This shaft carries a drone's whole camera head on its roll motor and lets the head's cables through its middle. From the motor's mounting face (z toward the camera, mm), two ball bearings with 6 mm bores sit at z = -4.6 to -1.6 and 4.3 to 7.3; the motor's bell, with a 5.5 bore from z = 7.6 to 11.3, is pressed on and a small wave spring pushes it away from the front bearing. A ring magnet of 7.05 bore and 0.6 thickness must turn with the rear end, close to a fixed sensor at z = -5.5. Four cables of 0.7 to 1.3 mm pass, threaded with their 1.7 x 3.2 plugs on. A 20 g knock puts 39 N across it at z = 56; it turns less than once round, outdoors, in 10,000 craft a year.

Bore and bending pull against each other here. A plug of 1.7 x 3.2 mm has a diagonal of 3.6 mm, so a 4.4 mm bore passes it beside cables already in place. The bearings fix the outside at just under 6 mm.

The weakest section is the step down to the bell's seat, 5.48 mm outside, with a section modulus of 9.4 mm³. The knock acts 48 mm ahead of it: 39 x 48.4 = 1,890 N mm, or about 200 MPa. Aluminium could carry that, but would wear under the bearings. Stainless 303 yields near 240 MPa, doesn't rust and turns cleanly from bar, with all seats concentric.

The brief has the bell pressed on, but the seat's wall of 0.54 mm can't take that. A seat 0.036 mm larger than the bell's bore would make a pressure of about 110 MPa in the bell's aluminium spigot, 9 mm outside, and so a hoop stress of 110 x 2 x 5.54² / (5.54² - 4.4²) = about 600 MPa at the shaft's bore, two and a half times the yield of 303. Even a seat of just 5.5 mm would come to about 300 MPa, because the bell's bore closes by some 0.015 mm as the motor is pressed into its arm. So the seat is 5.48 mm, and the bell is bonded on with retaining compound. The gap of 0.02 mm leaves room for the bore to close. The motor must be pressed into its arm before the compound cures, with the bell held against the shaft's shoulder until it has. Tilting the bell about that shoulder's rim, 3 mm off the axis, the knock pulls on the bond with 1,890 / 3 = 630 N. Over 55 mm² that is 11 MPa, and strong compounds hold about 20.

At the rear a 7 mm head, 0.7 mm thick, bears on the rear bearing's inner ring, so the spring preloads both bearings. The same head centres the ring magnet and takes the force when the motor is pressed into its arm, so that no ball is loaded. It ends 0.2 mm short of the sensor.

The part in build123d (millimetres):

```python
"""Roll shaft."""

from build123d import *

LINK_T = 2.5
DRIVE_L = 8.8
DRIVE_TUBE = 6.7
ROLL_TAIL = 4


def turned(profile):
    """A body of revolution about Z from its half section in radius and height."""
    return Solid.revolve(Face(Wire.make_polygon([(r, 0, z) for r, z in profile])), 360, Axis.Z)


DRIVE_SHAFT_SEAT = 5.5
DRIVE_SHAFT_BORE = 4.4
BEARING_FLANGE = (11.2, 0.6)
DRIVE_BELL_FLOOR = DRIVE_TUBE + 0.9


def drive_shaft_profile(tail):
    head, seat = -tail - BEARING_FLANGE[1], DRIVE_SHAFT_SEAT / 2 - 0.01  # the bell is bonded on: a press fit would burden the thin wall beyond its yield
    return [(3.5, head - 0.7), (3.5, head), (2.995, head), (2.995, DRIVE_BELL_FLOOR), (seat, DRIVE_BELL_FLOOR), (seat, DRIVE_L + LINK_T - 0.5), (seat - 0.17, DRIVE_L + LINK_T - 0.2)]


tail = ROLL_TAIL

profile = drive_shaft_profile(tail)
with BuildPart() as shaft:
    add(turned([(DRIVE_SHAFT_BORE / 2, profile[0][1]), *profile, (DRIVE_SHAFT_BORE / 2, profile[-1][1])]))

result = shaft.part
```
